Two upright sheet-metal plates stand 212 mm apart over their outer faces, with a moving mechanism between them. Bridge their tops, steady them against each other, and carry the wiring across so that nothing hangs into the mechanism.

Datum: the middle between the plates, y across, x along them. Each plate offers a level seat 40 mm long in x, flat from |y| = 102 inward to 84, with M3 threads at x ±9, y ±92. Leads need push-in ties (4 mm holes) below the bridge at (0, 18), (0, −22) and (−4, 52).

A socket hangs below at (0, −58): opening 11 × 21 mm, M3 threads 30 mm apart in y. Its plug comes down with the housing's cover; allow a 50 N push. The cover's roof is 16 mm above the seats. 20 needed yearly.

The plug's push sets the section. A flat 2 mm strip would give about 1.3 mm at the socket under 50 N, just when the plug has to find its way in. With both long edges folded up to 11 mm the same sheet becomes a channel and gives less than 0.1 mm.

The sides point upward. The underside stays flat for the ties and the socket, and the sides still end 5 mm below the roof. Inside them 36 mm of width is left for the plug.

The channel is 40 mm wide, like its seats, and 204 mm long, so each end stops where the plate's bend begins and it lies on flat metal only. Four M3 screws from above hold it, and with them out, the ties released and the socket's lead unplugged it lifts off for access to the mechanism.

It is aluminium, laser-cut with all its holes and the socket's window, then folded twice.

The model, in build123d:

```python
"""Cable brace."""

import functools
from build123d import *

STANDING = (Align.CENTER, Align.MIN)
CLEAR = {3: 3.4, 4: 4.5, 5: 5.5, 6: 6.6}
LEAD_Y = -58
PLATE_Y = 106
PLATE_T = 2
BRACE_X, BRACE_L, BRACE_W, BRACE_H, BRACE_PITCH = 180, 2 * (PLATE_Y - 2 * PLATE_T), 40, 11, (18, 184)
TIE_HOLE = 4
MAINS_TIES, BUNDLE_TIES = [(x, 52) for x in (217, 176)], [(BRACE_X, y) for y in (18, -22)]
DOCK_AT = (BRACE_X, LEAD_Y)
DOCK_CUT = (11, 21)
DOCK_PITCH = 30
PLUG_PITCH = 46


def grid(a, b=None):
    """The four corners of a hole pattern."""
    return [(u * a / 2, v * (b or a) / 2) for u in (-1, 1) for v in (-1, 1)]


BRACE_SCREWS = [(BRACE_X + u, v) for u, v in grid(*BRACE_PITCH)]
DOCK_SCREWS, PLUG_SCREWS = ([(DOCK_AT[0], DOCK_AT[1] + y * pitch / 2) for y in (-1, 1)] for pitch in (DOCK_PITCH, PLUG_PITCH))
BRACE_HOLES = {CLEAR[3]: BRACE_SCREWS + DOCK_SCREWS, TIE_HOLE: BUNDLE_TIES + MAINS_TIES[1:]}


def brace_cuts():
    """The holes in the brace's web, and the connector's window."""
    with BuildSketch() as cuts:
        for d, holes in BRACE_HOLES.items():
            with Locations(holes):
                Circle(d / 2)
        with Locations(DOCK_AT):
            RectangleRounded(*DOCK_CUT, 1)
    return cuts.sketch


@functools.cache
def make_cable_brace():
    """A channel that ties the two plates' heads together, and carries the leads across the mechanism.

    The brief's datum lies at x = 180 here, and the plates' seats at z = 0.
    """
    cuts = brace_cuts()
    with BuildPart() as brace:
        with BuildSketch(Plane.XZ) as channel:
            with Locations((BRACE_X, 0)):
                Rectangle(BRACE_W, BRACE_H, align=STANDING)
            with Locations((BRACE_X, PLATE_T)):
                Rectangle(BRACE_W - 2 * PLATE_T, BRACE_H, align=STANDING, mode=Mode.SUBTRACT)
            fillet(channel.vertices().group_by(Axis.Y)[1], PLATE_T)
            fillet(channel.vertices().group_by(Axis.Y)[0], 2 * PLATE_T)
        extrude(amount=BRACE_L / 2, both=True)
        extrude(cuts, amount=PLATE_T, mode=Mode.SUBTRACT)
    return brace.part


result = make_cable_brace()
```
